A toothed belt near the tip of a robot's forearm needs a cover against fingers and carton dust. The belt room is an oval opening about 57 mm in radius round two pulley centres 180 mm apart. Its machined rim reaches out to 78.5 mm from those centres.

Eight M6 threads, 12 mm deep, lie 66 mm from the centres, four round each end: at 30° and 90° to either side of the long axis. The tallest part inside stays 5 mm below the rim.

Fitters must be able to look at the belt without removing the cover. A separate round cap, 104 mm across and 3 mm thick, closes that opening. It is centred 30 mm from the cover's middle toward the motor pulley and held by three M4 × 8 screws on an 88 mm circle. Every kilogram here costs payload. 400 a year.

This is a flat lid, light because it rides at the end of the arm. Laser-cut 5052 aluminium weighs about 0.7 kg; the same plate in steel would weigh about 2 kg. It is painted, and its edges have a 0.5 mm chamfer.

The outline follows the rim at 78 mm radius, 0.5 mm inside it, so no edge stands proud. That makes the plate 336 × 156 mm, with eight 6.6 mm holes for the M6 screws.

The cap's screws settle the thickness. They go 5 mm into the cover, so a 6 mm plate gives M4 threads a good hold and no screw tip stands out toward the belt. No nuts are needed that could fall inside.

The inspection hole is 70 mm across. It shows the belt's teeth between the pulleys and leaves about 7 mm of metal between its edge and the threads.

CAD program (CadQuery, mm):

```python
"""Belt cover."""

import math
import cadquery as cq

FOREARM_L = 1220
EDGE_BREAK = 0.5
CLEARANCE = {3: 3.4, 4: 4.5, 5: 5.5, 6: 6.6, 8: 9, 10: 11, 12: 13.5, 16: 17.5, 20: 24, 24: 26}  # ISO 273
BELT_PITCH = 8
BELT_TEETH = 73
PULLEY_TEETH = 28
BELT_CENTRES = (BELT_TEETH - PULLEY_TEETH) * BELT_PITCH / 2
BELT_ROOM_R = 54
BELT_RIM_R = 78
COVER_T = 6
CAP_X = 1100
CAP_HOLE = 70


def polar(radius, angle, centre=(0, 0)):
    return centre[0] + radius * math.cos(math.radians(angle)), centre[1] + radius * math.sin(math.radians(angle))


def circle_of(count, circle, start=0.5):
    """A ring of holes, the first so many pitches past +x."""
    return [polar(circle / 2, (k + start) * 360 / count) for k in range(count)]


COVER_SCREW_R = (BELT_ROOM_R + BELT_RIM_R) / 2
COVER_SPOTS = [polar(COVER_SCREW_R, end + angle, polar(BELT_CENTRES / 2, end)) for end in (0, 180) for angle in (-90, -30, 30, 90)]

CAP_SPOT = (CAP_X - FOREARM_L + BELT_CENTRES / 2, 0)
CAP_BOLT_COUNT, CAP_BOLT_SIZE, CAP_BOLT_CIRCLE = 3, 4, 88
CAP_SCREW_SPOTS = [(CAP_SPOT[0] + x, y) for x, y in circle_of(CAP_BOLT_COUNT, CAP_BOLT_CIRCLE)]

result = (
    cq.Workplane("XY")
    .slot2D(BELT_CENTRES + 2 * BELT_RIM_R, 2 * BELT_RIM_R)
    .extrude(COVER_T)
    .faces("<Z or >Z")
    .edges()
    .chamfer(EDGE_BREAK)
    .faces(">Z")
    .workplane(origin=(0, 0, 0))
    .pushPoints(COVER_SPOTS)
    .hole(CLEARANCE[6])
    .pushPoints([CAP_SPOT])
    .hole(CAP_HOLE)
    .pushPoints(CAP_SCREW_SPOTS)
    .hole(CAP_BOLT_SIZE)
)
```
